A toy quadcopter needs a guard over each of its four rotors, 400,000 a year in all. It keeps walls, furniture and a flat palm off the blades and lets the air through. Datum: rotor axis, and the top face of the ring round the rotor, in mm.
- Ring: 34 bore, 35.7 outside at the top.
- Propeller: 30.6 across, hub top at +1.
- Three lugs on the ring, 120° apart at radius 18.9, with tops at -2 and 1.1 holes open from below. Two cheeks, 2.3 apart, stand on each lug up to -0.3.
- On the body's side, between two lugs, a wall stands 18.4 from the axis and rises past the ring's top.
- It must come off with a tool only, for a change of propeller.
- The 30 g craft may fall 1 m onto one guard: 0.3 J.

The guard has to give in a fall and spring back, so I choose PP, injection moulded. Six spokes, 0.95 mm wide and 3 mm deep, join a small crown ring to a rim 36.6 mm across. Spokes and crown cover only about an eighth of the rotor's disc. The spokes run level to radius 11.5 and then bow down to the rim. That keeps them some 5 mm above the hub, and they flare at both ends where they would crack first. The mould parts on a dome through the middle of the spokes.

Three bosses reach 2 mm down outside the ring and centre the guard on it. Being 2.2 mm wide, they fit between the cheeks with 0.05 mm a side, which sets the angle. Each has a blind 0.75 mm pilot, 2.7 mm deep, for a 1 mm tapping screw from below. With three equal fixings the same moulding fits every rotor.

A 10 mm rod still passes between the spokes, so this guard stops a palm but not a fingertip.

The fall sets the depth of the spokes. If the craft lands on the crown, spokes 0.95 mm square each fold at about 2 N (PP yields near 40 MPa in a blow), so over the 5.8 mm until the crown, which passes round the hub, meets the blades, the six take up only some 0.07 J of the 0.3 J. At 3 mm deep, with a crown of 3.2 mm to hold its inner end, each bears about 85 N mm at the crown and 25 N mm at the rim, 11 mm apart, so it folds at about 10 N. The six then take up 6 x 10 N x 5.8 mm, or about 0.35 J, though a full blow will still leave them bent. The extra depth lies on top, so it covers no more of the disc and comes no nearer to the blades. Over the last 3 mm it runs out to the rim, clear of the body's wall. It adds some 0.2 g to each guard.

CAD program (build123d, mm):

```python
"""Cage. Here z = 0 lies 22.8 below the top face of the ring round the rotor, which the program calls the band."""

import functools
from build123d import *

BAND_TOP = 22.8
BORE_R, BAND_WALL = 17, 0.9
LUG_R, LUG_D, LUG_TOP, LUG_ANGLE = 18.9, 2.2, 20.8, 60
RIM_R, RIM_TOP = 18.3, 24
CROWN_OD, CROWN_ID, CROWN_T, CAGE_TOP = 10.6, 8.6, 3.2, 32.2
SPOKES, SPOKE_W, SPOKE_T, KNEE_R, SPOKE_BOW = 6, 0.95, 0.95, 11.5, 24
SPOKE_DEPTH = 3  # takes up a fall; it runs out to about SPOKE_T in the rim
FLARE_W, FLARE_L = 2.8, 1.8  # the blends at both ends of a spoke
LUG_LID = 0.5  # over the blind pilot holes
SMALL_SCREW_D = 1
SMALL_PILOT = 0.75
UP = (Align.CENTER, Align.CENTER, Align.MIN)


def spoke_line():
    """The middle of a spoke's lowest SPOKE_T, as radius and height: from the crown to the knee, and bowed down to the rim."""
    z = CAGE_TOP - (CROWN_T + SPOKE_DEPTH) / 2 + SPOKE_T / 2
    return [(CROWN_ID / 2 + 0.4, z), (KNEE_R, z), ((BORE_R + RIM_R) / 2, RIM_TOP - 0.55)]


@functools.cache
def make_cage():
    crown, knee, foot = spoke_line()
    extra = SPOKE_DEPTH - SPOKE_T
    with BuildPart() as spoke:
        with BuildLine(Plane.XZ) as path:
            Line(crown, knee)
            RadiusArc(knee, foot, SPOKE_BOW)
            fillet(path.vertices().sort_by(Axis.X)[1], 1.2)
        with BuildSketch(Plane.YZ.offset(crown[0])):
            with Locations((0, crown[1] + extra / 2)):
                RectangleRounded(SPOKE_W, SPOKE_DEPTH, 0.25)
        sweep(path=path.line)
        # The extra depth on top runs out towards the rim, clear of the body's wall
        with Locations((0, 0, BAND_TOP)):
            Cone(RIM_R - 0.1, RIM_R - 0.9, CAGE_TOP + 1 - BAND_TOP, align=UP, mode=Mode.INTERSECT)
        step = FLARE_L / path.wire().length
        for end, way in ((0, 1), (1, -1)):
            more = extra if (path.wire() @ end).X < KNEE_R else 0  # the crown's blend has the full depth
            for share, width in ((0, FLARE_W), (0.55, SPOKE_W + 0.35), (1, SPOKE_W - 0.1)):
                at = end + way * share * step
                with BuildSketch(Plane(path.wire() @ at + Vector(0, 0, more / 2), x_dir=(0, 1, 0), z_dir=path.wire() % at)):
                    RectangleRounded(width, SPOKE_T + more - 0.1, 0.3)
            loft()
    with BuildPart() as cage:
        with BuildSketch(Plane.XZ) as rings:
            Polygon((BORE_R, BAND_TOP), (RIM_R, BAND_TOP), (RIM_R, RIM_TOP), (BORE_R, RIM_TOP), align=None)
            fillet(rings.vertices().group_by(Axis.Y)[-1].sort_by(Axis.X)[-1], 0.4)
            with Locations(((CROWN_OD + CROWN_ID) / 4, CAGE_TOP - CROWN_T / 2)):
                RectangleRounded((CROWN_OD - CROWN_ID) / 2, CROWN_T, 0.25)
        revolve(axis=Axis.Z)
        with PolarLocations(0, SPOKES, 180 / SPOKES):
            add(spoke.part)
        # Screw bosses, which reach down outside the band and centre the cage on it
        with BuildSketch(Plane.XY.offset(BAND_TOP)):
            with PolarLocations(LUG_R, 3, LUG_ANGLE):
                Circle(LUG_D / 2)
                Rectangle(LUG_R - BORE_R - 0.6, LUG_D, align=(Align.MAX, Align.CENTER))
        extrude(amount=RIM_TOP - BAND_TOP)
        with BuildSketch(Plane.XY.offset(LUG_TOP)):
            with PolarLocations(LUG_R, 3, LUG_ANGLE):
                Circle(LUG_D / 2)
                Rectangle(LUG_R - BORE_R, LUG_D, align=(Align.MAX, Align.CENTER))
            Circle(BORE_R + BAND_WALL + 0.05, mode=Mode.SUBTRACT)
        extrude(amount=BAND_TOP - LUG_TOP)
        with Locations((0, 0, LUG_TOP)):
            with PolarLocations(LUG_R, 3, LUG_ANGLE):
                Cylinder(SMALL_PILOT / 2, RIM_TOP - LUG_LID - LUG_TOP, align=UP, mode=Mode.SUBTRACT)
                Cone(SMALL_SCREW_D / 2 + 0.05, SMALL_PILOT / 2, 0.3, align=UP, mode=Mode.SUBTRACT)
    return cage.part


result = make_cage()
```
